Three coil arms meet in the hub of a turnstile. This part closes the hub from above and ties the arms together. Radii are measured from the slewing axis along each arm, heights from the top of the 55 mm deck below.
- It rests on three upright webs across the arms, 120° apart: tops at height 298, outer faces at radius 310, widths 176, 176 and 100.
- Between the webs run the arms' side plates, up to height 330. Their hub faces curve with radius 352 from one arm to the next. The curves begin at radius 254 between the wide arms; beside the narrow arm, at 210 on the wide arm and 276 on the narrow one.
- Load: 66.7 kN at radius 1,680 on each wide arm, 26.7 kN at 1,555 on the narrow one.
- The finished hub is otherwise airtight, and is stress relieved in a furnace.
- Ten a year.

Loaded arms pull on the top of the hub, and the curved side plates try to straighten. A flat plate welded to all of them holds the curves in and closes the box.

It is plasma cut from 20 mm S355, the grade that suits a loaded weldment. Its outline is a triangle with the corners cut away along the side plates' curves. At a wide arm the moment is 66.7 × (1.68 − 0.31) = 91 kN m. Over the 335 mm between the middles of this plate and the deck, that is 272 kN. If this plate took it all across its 176 edge, the stress would be 272,000 / (176 × 20) = 77 N/mm², so 20 mm is ample.

The three straight edges stop at radius 298, 12 short of the webs' outer faces. The upper face lies 12 below the tops of the side plates. Both steps make room for fillet welds laid from outside, with legs of up to 12. A throat of 10, as elsewhere on the arms and hub, would need legs of 14, so this plate is welded with throat 8, whose legs of 11.3 fit. At a wide arm some 500 mm of weld joins it to the two side plates. If all 272 kN came in there, the shear would be 272,000 / (500 × 8) = 68 N/mm², against about 240 allowed in S355.

A 30 mm hole in the middle lets the air out when the closed hub is heated.

The part in build123d (millimetres):

```python
"""Hub top. z = 0 is its underside, at height 298 over the deck; the wide arms point to 0 and 120 degrees, the narrow one to 240."""

import math
from build123d import *

ARM_STEP = 120
ARM_W = 240
SIDE_T = 32
ARM_TIP = 2200
HUB_BEND = 320
HUB_R = 310
HUB_TOP_T = 20
VENT_D = 30
WELD_LAND = 12  # the hub's top is set back for a fillet weld of throat 8
LIGHT_CHANNEL = 100
LIGHT_TIP = 2075
LIGHT_W = LIGHT_CHANNEL + 2 * SIDE_T


def turned(angle):
    return Rot(0, 0, angle)


def point(place, x=0, y=0, z=0):
    return (place * Pos(x, y, z)).position


def bend_start(width, other_width):
    """How far out along an arm its side leaves the bend that joins it to the next arm."""
    step = math.radians(ARM_STEP)
    return (other_width / 2 + HUB_BEND + (width / 2 + HUB_BEND) * math.cos(step)) / math.sin(step)


def bay_outline(next_w, next_tip, wall=0):
    """The open bay between a heavy arm along +x and the next arm, seen from above; with a wall, the side plate too."""
    other, near, far = turned(ARM_STEP), ARM_W / 2 - wall, wall - next_w / 2
    a, b = (bend_start(ARM_W, next_w), near), point(other, bend_start(next_w, ARM_W), far)
    with BuildSketch() as bay:
        with BuildLine():
            TangentArc(a, b, tangent=(-1, 0))
            Polyline(b, point(other, next_tip, far), point(other, next_tip, -ARM_W), (ARM_TIP, ARM_W), (ARM_TIP, near), a)
        make_face()
    return bay.sketch


front_bay = bay_outline(LIGHT_W, LIGHT_TIP, SIDE_T)
with BuildPart() as top:
    with BuildSketch():
        RegularPolygon(HUB_R - WELD_LAND, 3, major_radius=False, rotation=ARM_STEP / 2)
        add(bay_outline(ARM_W, ARM_TIP, SIDE_T), mode=Mode.SUBTRACT)
        add(front_bay, rotation=ARM_STEP, mode=Mode.SUBTRACT)
        mirror(front_bay, about=Plane.XZ, mode=Mode.SUBTRACT)
        Circle(VENT_D / 2, mode=Mode.SUBTRACT)
    extrude(amount=HUB_TOP_T)

result = top.part
```
